A hose slider rides along a flat rail, 50 mm wide, on top of a robot's arm, and grips it from below with two lips that reach 6 mm under the rail and leave 34 mm between them. The rail is fixed to an 80 mm wide box-section carrier, 272 mm long, by two M8 screws on the centreline, 42 and 232 mm from the carrier's rear end, and the slider must pass over the carrier's whole length. Needed, at 100 a year, is the piece that holds the rail clear of the carrier; the hose pulls with no more than 275 N, outdoors never, but in dust and splashes.

The lips set two sizes. They reach 6 mm under the rail, so a thickness of 8 mm leaves them 2 mm above the carrier. They stand 34 mm apart, so a width of 30 mm leaves 2 mm on each side.

The strip runs the full 272 mm of the carrier, and supports the rail without a gap between the screws. Two loose spacers would do for the small load, but they would have to be held in place while the long screws go through. The holes are 9 mm, clearance for M8, and the corners have a 4 mm radius.

It is laser-cut from 6061-T6 plate, holes included, so no further machining is needed. Tumbling takes off the burrs, which could otherwise hold the rail off its seat. Black paint finishes it.

The model, in build123d:

```python
"""Rail packing. x runs forward along the carrier, whose rear end is at x = -92; z = 0 is the carrier's top."""

import math
from collections import namedtuple
from build123d import *

def polar(r, angle):
    return r * math.cos(math.radians(angle)), r * math.sin(math.radians(angle))


def disc(d, centre=(0, 0)):
    return [(*centre, d / 2)]


def oblong(w, h, r, centre=(0, 0), angle=0):
    c, s = polar(1, angle)
    spots = [(i * (w / 2 - r), j * (h / 2 - r)) for i, j in ((1, -1), (1, 1), (-1, 1), (-1, -1))]
    return [(centre[0] + u * c - v * s, centre[1] + u * s + v * c, r) for u, v in spots]


def inset(circles, by):
    return [(u, v, r - by) for u, v, r in circles]


def rounded(points, r=0):
    """A polygon's outline; a third number gives that corner a radius of its own."""
    if sum(a[0] * b[1] - b[0] * a[1] for a, b in zip(points, [*points[1:], points[0]])) < 0:
        points = points[::-1]
    circles = []
    for before, p, after in zip([points[-1], *points], points, [*points[1:], points[0]]):
        corner, radius = Vector(*p[:2]), p[2] if len(p) > 2 else r
        a, b = (Vector(*before[:2]) - corner).normalized(), (Vector(*after[:2]) - corner).normalized()
        centre = corner + (a + b) * (radius / abs(a.cross(b).Z)) if radius else corner
        circles.append((centre.X, centre.Y, -math.copysign(radius, a.cross(b).Z)))
    return circles


def normals(circles):
    """The outward direction, in degrees, of the straight that follows each circle."""
    return [math.degrees(math.atan2(b[1] - a[1], b[0] - a[0]) - math.acos((a[2] - b[2]) / math.dist(a[:2], b[:2])))
            for a, b in zip(circles, [*circles[1:], circles[0]])]


def outline(circles):
    if len(circles) == 1:
        return Face(Wire.make_circle(circles[0][2], Plane((*circles[0][:2], 0))))
    ways, edges = normals(circles), []
    touch = lambda c, angle: Vector(*c[:2]) + Vector(*polar(c[2], angle))
    for k, c in enumerate(circles):
        if c[2]:
            sweep = (ways[k] - ways[k - 1]) % 360 - 360 * (c[2] < 0)
            edges.append(Edge.make_three_point_arc(*(touch(c, ways[k - 1] + sweep * f) for f in (0, 0.5, 1))))
        edges.append(Edge.make_line(touch(c, ways[k]), touch(circles[(k + 1) % len(circles)], ways[k])))
    return Face(Wire(edges))


Seat = namedtuple("Seat", "axis shape mouth floor width fit", defaults=(None, None))
Undercut = namedtuple("Undercut", "axis shape mouth floor cutter neck stock entry", defaults=[(0, 0)])
Bevel = namedtuple("Bevel", "axis shape mouth floor window", defaults=[False])
LEAD_IN = 0.8
EDGE_BREAK = 0.5
PITCH = {4: 0.7, 5: 0.8, 6: 1, 8: 1.25, 10: 1.5, 12: 1.75, 16: 2, 20: 2.5, 24: 3}
CLEAR = {4: 4.5, 5: 5.5, 6: 6.6, 8: 9, 10: 11, 12: 13.5, 16: 17.5, 20: 22}
DRILL_POINT = 0.3  # of the diameter, at 118 degrees
CARRIER_BOLTS = (-50, 140)
CARRIER_X = (-92, 180)
PACKING_W = 30
PACKING_T = 8
CUT, ASIDE = Mode.SUBTRACT, Mode.PRIVATE


def across(axis, level, centre=(0, 0)):
    plane = {"x": Plane.YZ, "y": Plane.XZ, "z": Plane.XY}[axis].offset(-level if axis == "y" else level)
    return Plane(plane.from_local_coords(tuple(centre)), plane.x_dir, plane.z_dir)


def heading(axis, way=1):
    return Vector(*(math.copysign(1, way) * (axis == name) for name in "xyz"))


def at(axis, level, centre=(0, 0), way=1, turn=0):
    """A place whose z points along the axis, or against it."""
    plane = across(axis, level, centre)
    return Location(Plane(plane.origin, plane.x_dir, heading(axis, way))) * Rot(0, 0, turn)


def pad(axis, circles, start, end, edges=(0, 0), mode=Mode.ADD):
    """Extrudes an outline; edges are the radii round its two ends."""
    solid = extrude(across(axis, start) * outline(circles), abs(end - start), dir=heading(axis, end - start), mode=ASIDE).solid()
    for level, radius in zip((start, end), edges):
        if radius:
            solid = solid.fillet(radius, [e for e in solid.edges() if abs((e @ 0.5).dot(heading(axis)) - level) < 0.01])
    add(solid, mode=mode)
    return solid


def spin(axis, profile, centre=(0, 0), mode=Mode.ADD):
    """Revolves a profile of (radius, level[, corner radius])."""
    plane = across(axis, 0, centre)
    side = Plane(plane.origin, -plane.y_dir, heading(axis).cross(plane.y_dir))
    solid = revolve(side * outline(rounded(profile)), Axis(plane.origin, heading(axis)), mode=ASIDE).solid()
    add(solid, mode=mode)
    return solid


def drilled(holes):
    """The drill for these holes, and how deep its full diameter goes."""
    pitch, depth = holes.pitch or PITCH.get(holes.d, 0), abs(holes.end - holes.mouth)
    d, further = {"drill": (holes.d, 0), "spot": (holes.d, 0), "tap": (round(holes.d - pitch + 0.01, 1), 2.5 * pitch), "ream": (holes.d - (0.2 if holes.d < 13 else 0.5), 0)}[holes.kind]
    return d, depth + (0 if holes.through else further)


def machine(features):
    """Cuts seats, bevels and holes, in the order listed."""
    for f in features:
        if isinstance(f, Bevel):
            rim = (across(f.axis, f.mouth) * outline(f.shape)).outer_wire()
            level = edges().filter_by(lambda e: abs((e @ 0.5).dot(heading(f.axis)) - f.mouth) < 0.01)
            chamfer([e for e in level if rim.distance_to(e @ 0.5) < 0.01], abs(f.mouth - f.floor))
            continue
        if isinstance(f, Undercut):
            pad(f.axis, f.shape, f.mouth, f.floor, mode=CUT)
            continue
        if isinstance(f, Seat):
            way, (u, v, r) = math.copysign(1, f.mouth - f.floor), f.shape[0]
            inner = r - f.width if f.width else 0
            if f.fit:
                edge, side, flare = (r, inner, LEAD_IN) if f.fit == "bore" else (inner, r, -LEAD_IN)
                spin(f.axis, [(side, f.floor), (edge, f.floor), (edge, f.mouth - way * LEAD_IN), (edge + flare, f.mouth), (side, f.mouth)], (u, v), CUT)
            else:
                face = outline(f.shape) - outline(inset(f.shape, f.width)) if f.width else outline(f.shape)
                extrude(across(f.axis, f.floor) * face, abs(f.mouth - f.floor), dir=heading(f.axis, way), mode=CUT)
            continue
        (d, deep), depth = drilled(f), abs(f.end - f.mouth)
        tail = [(0, depth)] if f.through or f.kind == "spot" else [(d / 2, depth)] * (d < f.d) + [(d / 2, deep)] * (deep > depth) + [(0, deep + DRILL_POINT * d)]
        lip = [(f.d / 2 + EDGE_BREAK, 0), (f.d / 2, EDGE_BREAK)] if f.sunk else [(f.d / 2, 0)]
        tool = spin("z", [(0, 0), *lip, (f.d / 2, depth), *tail], mode=ASIDE)
        add([f.frame * at(f.axis, f.mouth, p, f.end - f.mouth) * tool for p in f.points], mode=CUT)


def plate(circles, thickness, windows=(), features=()):
    with BuildPart() as piece:
        pad("z", circles, 0, thickness)
        for window in windows:
            pad("z", window, 0, thickness, mode=CUT)
        machine(features)
    return piece.part


CARRIER_L = CARRIER_X[1] - CARRIER_X[0]
RAIL_PACKING_FLAT = (oblong(CARRIER_L, PACKING_W, 4, (sum(CARRIER_X) / 2, 0)), PACKING_T, [disc(CLEAR[8], (x, 0)) for x in CARRIER_BOLTS])

result = plate(*RAIL_PACKING_FLAT)
```
